Seven leads rise from a motor's encoder room through a hole in its cast wall into a swivelling socket. When the socket turns, they rub where the hole meets the room. They need protection there.

- Datum: the outer face round the hole, on the hole's axis; depths in mm.
- The hole is 10 in diameter.
- The socket's spigot fills it down to 1.5, and has a mouth of 8.8 for the leads.
- The room is round, 24 in radius; its wall cuts the hole at a slant of about 23°, 6.8 deep on the axis.
- The encoder lies at least 10.5 deep.
- Six leads of 1.1 and one of 3.7 pass through.
- No load beyond the leads' rubbing; dry and warm.
- 6,000 a year.

The danger is the slanting edge at the bottom of the hole, so the lining has to follow it closely. I cut nylon tube: PA6 is kind to lead insulation, and a sawn length needs no mould.

The outside is 9.96 mm, a sliding fit to be bonded in the 10 mm hole. A 0.5 mm wall leaves 8.96 mm inside, slightly more than the spigot's 8.8 mm mouth, so the bush takes no room from the leads.

It sits against the spigot, 1.5 mm down. On its axis it is 6.5 mm long (`BUSH_LONG`) and so ends at 8.0 mm, about 1.2 mm past the metal. It needs that much because the room is round and the cut is straight: a length of 5.8 mm would stop up to 0.3 mm short at the highest and lowest points of the edge, and leave bare metal there for the leads to rub on. At 6.5 mm it reaches about 0.4 mm or more past the edge all round, and its lowest point, 10.1 mm down, still clears the encoder. The lower end is sawn at 23° to follow the wall. A square cut would either leave one side of the edge bare or push the other into the leads' room. Tumbling takes off the saw's burr.

The part in FreeCAD (millimetres):

```python
"""Lead bush. Its lower end slopes with the wall of the encoder's room.

z = 0 is its upper end, 1.5 below the outer face round the hole, and z points outwards; +y is the side where the hole is shallowest.
"""

import math
import FreeCAD as App
import Part
from FreeCAD import Vector

PLAY = 0.04  # comes off the hole's diameter
PORT_D = 10
BUSH_D, BUSH_WALL, BUSH_LONG, BUSH_MITRE = PORT_D - PLAY, 0.5, 6.5, 23  # outside, wall, length on the axis, slope of the lower end in degrees


def lean(depth, draft):
    return depth * math.tan(math.radians(draft))


def band(inner_d, outer_d, z0, z1):
    base = Vector(0, 0, z0)
    outer = Part.makeCylinder(outer_d / 2, z1 - z0, base)
    return outer.cut(Part.makeCylinder(inner_d / 2, z1 - z0, base))


bush = band(BUSH_D - 2 * BUSH_WALL, BUSH_D, -2 * BUSH_LONG, 0)

# everything below the sloping lower end
rise = lean(PORT_D, BUSH_MITRE)
below = Part.Face(Part.makePolygon([
    Vector(-PORT_D, -PORT_D, -3 * BUSH_LONG),
    Vector(-PORT_D, PORT_D, -3 * BUSH_LONG),
    Vector(-PORT_D, PORT_D, -BUSH_LONG + rise),
    Vector(-PORT_D, -PORT_D, -BUSH_LONG - rise),
    Vector(-PORT_D, -PORT_D, -3 * BUSH_LONG),
])).extrude(Vector(2 * PORT_D, 0, 0))
bush = bush.cut(below)

result = bush
Part.show(result)
```
